The whole upper body of a sweeping robot needs one cover, about 645 mm wide and 745 mm long, that lifts off upward after the handle and its two pivot claws, whose 18 mm necks pass through the cover, are taken off and eight M5 screws are undone from outside: four from above and two in each flank, into a welded frame that may be 1 mm out. It must clear 140 mm wheels on an axle 70 mm above the floor, the cones of two side brushes in front, and a debris bin behind the wheels whose top is at 194.5 mm, with filter flanges 2 mm higher that pass under the cover's rear edge when the bin is drawn out. It carries a 49 mm lidar on a level at 285 mm, a 90 × 25 mm camera, lamps, buttons, a dock sensor, a service socket, two sensing edges, two clips for the handle's tube and two charging strips 86 × 7 mm in the nose, takes knocks from pallets, and is made 400 times a year with little money for tools.

A steel mould of this size can't be paid back at 400 a year. The shell is vacuum formed from ABS over one raised tool, then drilled in a jig and trimmed on a router.

Forming sets the shape. The flanks lean inward toward the top so the shell comes off the tool, and outer edges are generally rounded to 8 mm, the least the hot sheet takes. The wall is drawn 4 mm thick on top and 3.75 mm on the sides and nose. That takes a much thicker sheet. The tool stands 270 mm high, and its sides add about 2 × (0.645 + 0.745) × 0.27 = 0.75 m² to a sheet of 0.85 × 0.95 = 0.81 m² inside the clamps, so the mean thickness falls by a factor of 1.9. An 8 mm sheet ends at about 4 mm, if it is blown into a bubble before the tool rises, so that the top stretches too. Without the bubble the top stays thick and the sides fall well short of 3.75 mm. The wall of the first shells has still to be measured, above all low on the flanks and at the corners.

The router cuts wheel arches of 80 mm radius, 10 mm outside the tyres. In front the lower edge climbs from 15 to 108 mm, following the brushes' cones, and at the rear it runs at 198 mm, over the bin. That is 1.5 mm above the filters' flanges, or 0.5 mm where the frame is 1 mm out.

The M5 holes are 7.5 mm, so the shell can lie 1.25 mm off the frame's threads. The holes for the pivot claws are 21 mm, which leaves their necks 1.5 mm all round. The camera and strip openings have 0.6 mm of play on every side. But the strips' slots have corners of 2 mm radius, which leave a square-cornered strip only 0.02 mm there. The strips' corners must be rounded to 1.5 mm before they are made; that gives 0.64 mm. The model below doesn't have this change yet: it has only the strips' slots, not the strips.

The model, in build123d:

```python
"""Shell."""

import functools
import math
from build123d import *

SIDES = (1, -1)
SHELL_WALL, SIDE_WALL = 4, 3.75  # on top, and on the sides and the nose, where the sheet thins
EDGE_R = 8  # the least radius that the hot sheet takes over an edge
SKIRT_Z, RIM_Z, CHIN_Z, TAIL_Z, SHOULDER_Z, DECK_Z = 15, 108, 101, 198, 258, 285
PLAN = [(0, -354, 0, -331), (60, -354, 60, -331), (100, -354, 100, -331), (120, -360, 122, -338), (127, -385, 140, -362),
        (150, -397, 160, -370), (188, -404, 186, -371), (228, -399, 215, -363), (266, -376, 241, -344), (292, -330, 257, -308),
        (305, -265, 268, -255), (313, -170, 276, -168), (314, -50, 278, -50), (313, 70, 277, 70), (309, 165, 275, 163),
        (304, 225, 272, 220), (298, 256, 267, 250), (272, 273, 246, 266), (212, 307, 197, 299), (112, 341, 106, 332), (0, 353, 0, 344)]
PANELS = [1, 7, 10, 12, 15, 18]  # corners at which the wall's faces meet
WALL_BOW = 0.38  # share of the wall's lean that grows with the square of the height
SHOULDER = [(-430, 251), (-370, 255), (-285, 259), (-190, 261), (-90, 257), (-10, 247), (70, 237), (160, 239), (250, 244), (370, 246)]  # y, z
CROWN = [(-322, 258, 80, 255, 120, 251), (-250, 268, 96, 263, 150, 259), (-130, 276, 121, 264, 192, 258), (-40, 278, 140, 262, 228, 250),
         (60, 278, 161, 260, 260, 238), (150, 272, 180, 256, 260, 238), (245, 258, 190, 243, 232, 238)]
NOSE_Y, HEAD_Y, LAMP_Y, CHEEK_X, FACE_SLOPE = -402, -366, -333, 168, 88.5
NOSE = [((0, NOSE_Y, RIM_Z), -90, FACE_SLOPE), ((50, NOSE_Y, RIM_Z), -81, FACE_SLOPE), ((122, -391, RIM_Z), -45, 87), ((148, -376, RIM_Z), 0, 87),
        ((0, -275, RIM_Z), 90, 90), ((0, -400, 164.5), -90, 20)]
PEAK = [((0, NOSE_Y + 0.2, RIM_Z), -90, FACE_SLOPE), ((0, -400, 179), 0, 15), ((50, NOSE_Y + 0.2, RIM_Z), -81, FACE_SLOPE), ((75, -380, RIM_Z), 0, 90), ((0, -350, RIM_Z), 90, 90)]
HEAD = [((0, HEAD_Y, 220), -90, FACE_SLOPE), ((65, HEAD_Y, 220), -14, 88), ((0, -330, 261), 0, 0), ((58, HEAD_Y, 261), -14, 45), ((0, -305, 220), 90, 90)]
POD = [((138, LAMP_Y, 257), -90, FACE_SLOPE), ((145, LAMP_Y, 275), -4, 32), ((145, LAMP_Y, 275), 180, 19), ((140, -268, 275), 90, 35),
       ((182, LAMP_Y, 240), 0, 90), ((98, -320, 240), 200, 85), ((140, -232, 240), 90, 90)]
FIN = [((207, 146, 272), -114, 27), ((207, 150, 272), 66, 48), ((207, 146, 271), -24, 9), ((284.5, 115, 231), 1, 77), ((203, 146, 268), 170, 62),
       ((240, 50, 240), -90, 90)]
REAR_FIN = [((207, 184, 273), -114, 30), ((207, 188, 273), 66, 55), ((207, 184, 271), -24, 9), ((282.5, 153, 231), 3, 77), ((206, 184, 268), 175, 62),
            ((240, 110, 240), -90, 90)]
PAD = [((0, 150, DECK_Z), 0, 0), ((0, 50, DECK_Z), -90, 17), ((68, 52, DECK_Z), -24, 38), ((0, 280, DECK_Z), 90, 90), ((0, 0, DECK_Z), -90, 90), ((165, 200, DECK_Z), 0, 90)]
CHEEK = [((0, 240, DECK_Z), 0, 0), ((135, 211, DECK_Z), -85, 55), ((CHEEK_X, 230, 271), 0, FACE_SLOPE), ((0, 285, DECK_Z), 90, 90)]
TAIL_DECK = [(222, 226, 204, 292, 340), (DECK_Z, 259, 192, 294, 337)]  # z, front y, half width, y of the rear corners, rear y
BLEND_R = 10
HEAD_COVE, NOSE_COVE = [(172, 15), (200, 15), (226, 13), (249, 0.4)], [(1, 13), (1.35, 13), (1.7, 13), (2.3, 13), (2.9, 9), (3.5, 0.6)]  # along the corner, and radius
LOBE_COVE = [(72, 0.6), (88, 4), (102, 5.2), (125, 5.2), (148, 5.2), (160, 4.5), (167.5, 1.5)]
LAMP_X, LAMP_Z, LAMP_D, SCOOP_Z, SCOOP_HALF = 138, 257, 19, 241, 32
BUTTON_X, BUTTON_Y, STOP_Y, BOSS_H = 73, 279, 296, 2
BADGE_Y, BADGE_Z = -52, 275
CLIP_SEAT, PORT_SEAT, CHEEK_HOLE = (89, -292, 261.5), (-176, -156, 262), (246, 276)
FRONT_WELL, REAR_WELL = (116, -226, 255), (232, 236, 238)  # sunk screws: x, y, z of the seat
LOW_SCREW, TOP_SCREW = (314, -114, 31), (288.75, 87, 211)  # side screws, on their seats
ARCH_R, AXLE_Z, TAIL_Y, TAIL_CORNER_R = 80, 70, 48, 3
SKIRT = [(-266, RIM_Z), (-126, SKIRT_Z), (-70, SKIRT_Z)]  # y, z: the skirt follows the cone of the side brush
CHIN_HALF, CHIN_RAMP = 70, 88
CAMERA_Z = 236.5
DOCK_Z = 204
CAMERA_W = 90
CAMERA_H = 25
CONTACT_ZS = (112, 139)
CONTACT_W = 86
CONTACT_H = 7
WINDOW_PLAY = 0.6
LIDAR_Y = 96
LIDAR_PCD = 36
GUARD_FOOT = (13, 56)
EDGE_Z = 119


def wall_point(t, z, inset=0.0):
    """The side wall at height z, t corners along its control polygon, taken inset mm inward."""
    ring = PLAN + [(-a, b, -c, d) for a, b, c, d in PLAN[-2:0:-1]]

    def on_wall(t, z):
        k, u, h = math.floor(t), t % 1, (z - RIM_Z) / (SHOULDER_Z - RIM_Z)
        lean = (1 - WALL_BOW) * h + WALL_BOW * h * h
        shares = ((1 - u) ** 3, 3 * u ** 3 - 6 * u * u + 4, 1 + 3 * u + 3 * u * u - 3 * u ** 3, u ** 3)
        rows = [ring[(k + i) % len(ring)] for i in (-1, 0, 1, 2)]
        return Vector(*(sum(s / 6 * (r[i] + lean * (r[i + 2] - r[i])) for s, r in zip(shares, rows)) for i in (0, 1)), z)

    point = on_wall(t, z)
    normal = (on_wall(t + 0.01, z) - on_wall(t - 0.01, z)).cross(on_wall(t, z + 1) - on_wall(t, z - 1)).normalized()
    return point - Vector(normal.X, normal.Y, 0) * (inset / (1 - normal.Z ** 2))


def wall_line(start, end, z, inset):
    stations = [k / 2 for k in range(2 * start, 2 * end + 1)]
    ways = [(wall_point(t + 0.01, z, inset) - wall_point(t - 0.01, z, inset)) * 50 for t in (start, end)]
    return Edge.make_spline([wall_point(t, z, inset) for t in stations], ways, parameters=stations, scale=False)


@functools.cache
def side_wall(inset):
    """All that the side wall encloses, from under the floor to above the shoulders."""
    marks = PANELS + [2 * len(PLAN) - 2 - t for t in PANELS[::-1]] + [2 * len(PLAN) - 2 + PANELS[0]]
    outlines = [Wire([wall_line(a, b, z, inset) for a, b in zip(marks, marks[1:])]) for z in (-5, 135, 275)]
    return Solid.make_loft(outlines)


def facing(bearing, slope):
    a, b = math.radians(bearing), math.radians(slope)
    return Vector(math.cos(a) * math.sin(b), math.sin(a) * math.sin(b), math.cos(b))


def faceted(faces, inset, base, both_sides=True, radius=EDGE_R):
    """A convex form with rounded edges, grown by radius - inset from a core that stands on z = base."""
    rows = faces + [((-x, y, z), 180 - bearing, slope) for (x, y, z), bearing, slope in faces if both_sides and slope and abs(bearing) != 90]
    core = Solid.make_box(800, 1000, 400, Plane((-400, -500, base)))
    for point, bearing, slope in rows:
        normal = facing(bearing, slope)
        core = core.split(Plane(Vector(point) - normal * radius, z_dir=normal), Keep.BOTTOM)
    return core.offset_3d([], radius - inset, kind=Kind.ARC)


@functools.cache
def hull(inset, thin):
    """Side wall and shoulders, with a scoop in front of each lamp."""
    wall = side_wall(thin)
    with BuildPart() as body:
        add(wall)
        with BuildSketch(Plane.YZ):
            with BuildLine():
                top = Spline(*[(y, z - inset) for y, z in SHOULDER])
                Polyline(top @ 1, (SHOULDER[-1][0], 300), (SHOULDER[0][0], 300), top @ 0)
            make_face()
        extrude(amount=400, both=True, mode=Mode.SUBTRACT)
        with BuildSketch(Plane.XZ.offset(-LAMP_Y - 8 - inset)) as scoops:
            with Locations(*[(s * LAMP_X, SCOOP_Z - 1.12 * inset) for s in SIDES]):
                Polygon((0, 0), (2 * SCOOP_HALF, 32), (-2 * SCOOP_HALF, 32), align=None)
            fillet(scoops.vertices().group_by(Axis.Y)[0], 12 + 0.8 * inset)
        extrude(amount=100, mode=Mode.SUBTRACT)
        sides = body.faces().filter_by(GeomType.BSPLINE).filter_by(lambda f: f.center().Z < TAIL_Z)
        fillet([e for f in sides for e in f.edges() if (e @ 0.5).Z > TAIL_Z], EDGE_R - inset)
    return body.part


def snout(inset):
    """The nose, and the camera head blended into its top."""
    nose, head = faceted(NOSE, inset, 2), faceted(HEAD, inset, 150, radius=BLEND_R)
    with BuildPart() as body:
        add([nose, head])
        top = body.faces().filter_by(lambda f: f.inner_wires())[0]
        fillet(top.inner_wires()[0].edges(), BLEND_R + inset)
    return body.part


def cove(face, stations, inset, sink=0.45):
    """A blend between the side wall and a face of the snout. Each station: a start on the wall, the way along it to the corner, the radius."""
    outlines, flank = [], facing(*face[1:])
    for t, z, (dt, dz), radius in stations:
        for _ in range(6):
            corner = wall_point(t, z)
            slip = (corner - Vector(face[0])).dot(flank) / (wall_point(t + dt, z + dz) - corner).dot(flank)
            t, z = t - slip * dt, z - slip * dz
        wall = (wall_point(t + 0.01, z) - corner).cross(wall_point(t, z + 1) - corner).normalized()
        centre, reach = corner + (wall + flank) * (radius / (1 + wall.dot(flank))), radius + inset + sink
        arc = [centre - way.normalized() * reach for way in (wall, wall + flank, flank)]
        root = corner - (wall + flank) * (inset + 2)
        outlines.append(Wire([Edge.make_three_point_arc(*arc), Edge.make_line(arc[2], root), Edge.make_line(root, arc[0])]))
    return Solid.make_loft(outlines)


def crown(inset):
    outlines = []
    for y, middle, x1, z1, x2, z2 in CROWN:
        half = [(x1, z1), (x2, z2), (x2 + 10, z2 - 10 * (z1 - z2) / (x2 - x1) - 0.4)]
        line = [Vector(x, y, z - inset) for x, z in [(-x, z) for x, z in half[::-1]] + [(0, middle)] + half]
        feet = [Vector(p.X, y, TAIL_Z) for p in (line[-1], line[0])]
        outlines.append(Wire([Edge.make_spline(line, parameters=[p.X / line[-1].X for p in line]), *Wire.make_polygon([line[-1], *feet, line[0]], close=False).edges()]))
    return Solid.make_loft(outlines)


def tail_deck(inset):
    with BuildPart() as deck:
        for z, front, half, corner, rear in TAIL_DECK:
            with BuildSketch(Plane.XY.offset(z - inset)) as plan:
                with BuildLine():
                    side, ahead, back = half - 0.8 * inset, front + 0.6 * inset, corner - 0.6 * inset
                    Polyline((side, back), (side, ahead), (-side, ahead), (-side, back))
                    ThreePointArc((-side, back), (0, rear - 0.94 * inset), (side, back))
                make_face()
                fillet(plan.vertices(), 12 - 0.9 * inset)
        loft(ruled=True)
        fillet(deck.edges().group_by(Axis.Z)[-1], EDGE_R - inset)
    return deck.part


def seat_scoop(at, rise, half, inset):
    """The tapered flat on which a side screw sits."""
    x, y, z = at
    lean = math.tan(math.radians(0.5))
    outlines = [Wire.make_polygon([(x - inset + out - lean * dz, y + s * (w + 0.25 * inset + 2.4 * out), z + dz - (dz < 0) * (0.3 * inset + 1.8 * out))
                                   for s, w, dz in ((-1, half, -7.5), (1, half, -7.5), (1, half + 1, rise), (-1, half + 1, rise))]) for out in (0, 9)]
    return Solid.make_loft(outlines, ruled=True)


def pad(outline, depth, slope, radius):
    """A flat with sloping sides that reach depth under it, and a rounded rim."""
    with BuildPart() as form:
        extrude(outline, amount=-depth, taper=slope - 90)
        fillet(form.edges().group_by(Axis.Z)[-1], radius)
    return form.part


@functools.cache
def skin(inset):
    """The shell's outer body, or the body that lies inset mm inside it."""
    thin = inset * SIDE_WALL / SHELL_WALL
    sunk, down, rim, hollow = Pos(0, 0, (thin - inset) * 2 / 3), Pos(0, 0, -inset), EDGE_R - inset, Rot(180, 0, 0)
    coves = [cove(HEAD[1], [(1.4, z, (0.01, 0), r) for z, r in HEAD_COVE], thin), cove(NOSE[-1], [(t, 180, (0, 1), r) for t, r in NOSE_COVE], inset),
             cove(NOSE[2], [(3.8, z, (0.01, 0), r) for z, r in LOBE_COVE], thin, 0.8)]
    paired = coves + [faceted(POD, inset, 225, False), faceted(FIN, inset, 226, False), faceted(REAR_FIN, inset, 228, False)]
    central = [crown(inset), sunk * snout(thin), sunk * faceted(PEAK, thin, 140), faceted(PAD, inset, 232, radius=BLEND_R), faceted(CHEEK, inset, 228), tail_deck(inset)]
    scoops = [seat_scoop(LOW_SCREW, 85, 7, thin), seat_scoop(TOP_SCREW, 24, 7, thin)]
    clip_seat, boss, port_seat = pad(Circle(11 - inset / 8), 5, 26, rim), pad(Circle(18 - inset / 8), BOSS_H + 1, 24, rim), pad(SlotCenterToCenter(26, 22 - inset / 4, rotation=90), 6, 28, rim)
    well, badge = hollow * pad(Circle(8 + inset / 5), 12, 34, 6 + inset), Trapezoid(64 + inset / 4, 78 + inset / 4, 82)
    recess = Rot(0, 180, 0) * pad(fillet(badge.vertices(), 10), 6, 20, 6 + inset)
    base, forms = hull(inset, thin), central[0].fuse(*central[1:], *paired, *[p.mirror(Plane.YZ) for p in paired])
    with BuildPart() as body:
        add(base)
        add(forms)
        for form, places in ((clip_seat, both([CLIP_SEAT])), (port_seat, [PORT_SEAT]), (boss, [STOP_AT, *both([BUTTON_AT])])):  # one boss is blank
            add([down * Pos(place) * form for place in places])
        add([down * place * well for place in WELL_SCREWS], mode=Mode.SUBTRACT)
        add(down * Pos(0, BADGE_Y, BADGE_Z) * recess, mode=Mode.SUBTRACT)  # for the maker's badge
        add(scoops + [s.mirror(Plane.YZ) for s in scoops], mode=Mode.SUBTRACT)
    return body.part


def aim(point, way, across=None):
    """The place whose z axis points along way."""
    return Location(Plane(point, x_dir=across, z_dir=way) if across else Plane(point, z_dir=way))


def on_face(x, y, at_z, z):
    """A place on one of the leaning front faces, which passes through y at height at_z; its z axis points out."""
    lean = math.radians(90 - FACE_SLOPE)
    return aim((x, y + (z - at_z) * math.tan(lean), z), (0, -math.cos(lean), math.sin(lean)), (1, 0, 0))


def both(points):
    return [(s * p[0], *p[1:]) for p in points for s in SIDES]


def ring_of(count, radius, start=45):
    return [(radius * math.cos(a), radius * math.sin(a)) for a in (math.radians(start + 360 * k / count) for k in range(count))]


LAMPS = [on_face(s * LAMP_X, LAMP_Y, LAMP_Z, LAMP_Z) for s in SIDES]
DOCK = on_face(0, HEAD_Y, 220, DOCK_Z)
SIDE_SCREWS = [aim((s * x, y, z), (s, 0, 0)) for x, y, z in (LOW_SCREW, TOP_SCREW) for s in SIDES]
WELL_SCREWS = [Pos(p) for p in both([FRONT_WELL, REAR_WELL])]
STOP_AT, BUTTON_AT = (0, STOP_Y, DECK_Z + BOSS_H), (BUTTON_X, BUTTON_Y, DECK_Z + BOSS_H)
LIDAR_HOLES = ring_of(4, LIDAR_PCD / 2) + both([GUARD_FOOT])
PIVOT_Y = 227
PIVOT_Z = 271
HANDLE_HALF = 187
HANDLE_KNEE = 56
SLEEVE_D = 20
LEG_SKEW = math.degrees(math.atan2(HANDLE_HALF - CLIP_SEAT[0], PIVOT_Y - HANDLE_KNEE - CLIP_SEAT[1]))
CLIPS = [Pos(s * CLIP_SEAT[0], *CLIP_SEAT[1:]) * Rot(0, 0, -s * LEG_SKEW) for s in SIDES]
PEG_Y, PEG_D = 6, 3  # a peg under each clip keeps it in line with the tube
SHELL_HOLES = [(p, 7.5) for p in SIDE_SCREWS + WELL_SCREWS] + [(p, LAMP_D + 0.2) for p in LAMPS] + [(DOCK, 12.2), (Pos(STOP_AT), 16.2), (Pos(BUTTON_AT), 22.2), (Pos(PORT_SEAT), 12.2)]
SHELL_HOLES += [(Pos((clip * Pos(0, y, 0)).position), d) for clip in CLIPS for y, d in ((0, 4.5), (PEG_Y, PEG_D))]
SHELL_HOLES += [(Pos(x, LIDAR_Y + y, DECK_Z), 3.4) for x, y in LIDAR_HOLES] + [(Pos(0, LIDAR_Y, DECK_Z), 12)]
SHELL_HOLES += [(aim((s * CHEEK_X, y, z), (s, 0, 0)), d) for s in SIDES for y, z, d in ((PIVOT_Y, PIVOT_Z, SLEEVE_D + 1), (*CHEEK_HOLE, 4))]
EDGE_LEAD = wall_point(11, EDGE_Z)
SHELL_HOLES += [(aim((s * EDGE_LEAD.X, EDGE_LEAD.Y, EDGE_Z), (s, 0, 0)), 5) for s in SIDES]


def side_trim(corner_r=TAIL_CORNER_R):
    """What is cut away from the flank, seen from the side."""
    with BuildSketch() as trim:
        with BuildLine():
            heel = (TAIL_Y, AXLE_Z + math.sqrt(ARCH_R ** 2 - TAIL_Y ** 2))
            Polyline(heel, (TAIL_Y, TAIL_Z), (380, TAIL_Z), (380, -20), (-430, -20), (-430, RIM_Z), *SKIRT, (-ARCH_R, AXLE_Z))
            ThreePointArc((-ARCH_R, AXLE_Z), (0, AXLE_Z + ARCH_R), heel)
        make_face()
        for corner, radius in (((TAIL_Y, TAIL_Z), corner_r), (heel, 3), (SKIRT[0], 25), (SKIRT[1], 4), (SKIRT[2], 4), ((-ARCH_R, AXLE_Z), 40)):
            fillet(trim.vertices().sort_by_distance(corner)[0], radius)
    return trim.sketch


def chin():
    """The lower edge of the nose, seen from the front."""
    with BuildSketch() as edge:
        Polygon((-100, RIM_Z), (-CHIN_RAMP, RIM_Z), (-CHIN_HALF, CHIN_Z), (CHIN_HALF, CHIN_Z), (CHIN_RAMP, RIM_Z), (100, RIM_Z), (100, RIM_Z + 9), (-100, RIM_Z + 9), align=None)
        fillet(edge.vertices().filter_by(lambda v: abs(v.X) < 99), 15)
    return edge.sketch


def nose_windows():
    """The camera's window and the contacts' slots, seen from the front."""
    with BuildSketch() as windows:
        with Locations((0, CAMERA_Z)):
            SlotOverall(CAMERA_W + 2 * WINDOW_PLAY, CAMERA_H + 2 * WINDOW_PLAY)
        with Locations(*[(0, z) for z in CONTACT_ZS]):
            RectangleRounded(CONTACT_W + 2 * WINDOW_PLAY, CONTACT_H + 2 * WINDOW_PLAY, 2)
    return windows.sketch


outer, inner, flank, lip, windows = skin(0), skin(SHELL_WALL), side_trim(), chin(), nose_windows()
with BuildPart() as scrap:
    extrude(Plane.YZ * flank, amount=400, both=True)
    extrude(Plane.XZ.offset(380) * lip, amount=40, mode=Mode.SUBTRACT)
    extrude(Plane.XZ.offset(-HEAD_Y - 12) * windows, amount=60)
    for place, d in SHELL_HOLES:
        with Locations(place * Pos(0, 0, -2)):
            Cylinder(d / 2, 10)
with BuildPart() as shell:
    add(outer)
    add(inner, mode=Mode.SUBTRACT)
    add(scrap.part, mode=Mode.SUBTRACT)

result = shell.part
```
